A taped 24 V coil, 100.2 to 129.8 mm across, is potted with epoxy in a steel ring groove of 99 to 131 mm diameter. This part keeps the coil off the groove's floor, and may lift it by 1 mm at most. Two covered leads, 1.5 mm thick, leave the coil downwards on one radial line, at radii 55.5 and 59.5 mm from the groove's axis. They pass into an 8 mm hole in the floor, centred at radius 57.5 mm. The winding may reach 120 °C. 400 are needed a year.

The liner has to insulate at 120 °C and take up little winding height. Aramid sheet, 0.5 mm thick, does both, and a laser cuts it without a die. The ring measures 99.5 to 130.5 mm, so it drops into the groove with 0.25 mm to spare at each wall and still reaches past the coil on both sides. Two 2 mm holes, 4 mm apart, pass the leads one by one. The 2 mm strip between them keeps the leads apart where they enter the floor, and the sheet covers the rest of the 8 mm hole under the coil.

The part in CadQuery (millimetres):

```python
"""Coil liner."""

from math import cos, radians, sin
import cadquery as cq

EDGE = 0.5
GROOVE_IN = 99
GROOVE_OUT = 131
LINER_T = 0.5
LEAD_W = 8
LEAD_END_R = 44
LEAD_ANGLE = 90
LEAD_PITCH = 4
LEAD_HOLE = 2
SOLDER_R = 92
COIL_R = (GROOVE_IN + GROOVE_OUT) / 4
RING_LEAD = COIL_R + LEAD_PITCH / 2, SOLDER_R + LEAD_W / 2  # radii at the coil and at the solder joint
BODY_LEAD = COIL_R - LEAD_PITCH / 2, LEAD_END_R - LEAD_W / 2


def polar(radius, angle):
    return radius * cos(radians(angle)), radius * sin(radians(angle))


LEAD_XY = [polar(start, LEAD_ANGLE) for start, _ in (RING_LEAD, BODY_LEAD)]

liner = (
    cq.Workplane("XY")
    .circle((GROOVE_OUT - EDGE) / 2)
    .circle((GROOVE_IN + EDGE) / 2)
    .pushPoints(LEAD_XY)
    .circle(LEAD_HOLE / 2)
    .extrude(LINER_T)
)

result = liner
```
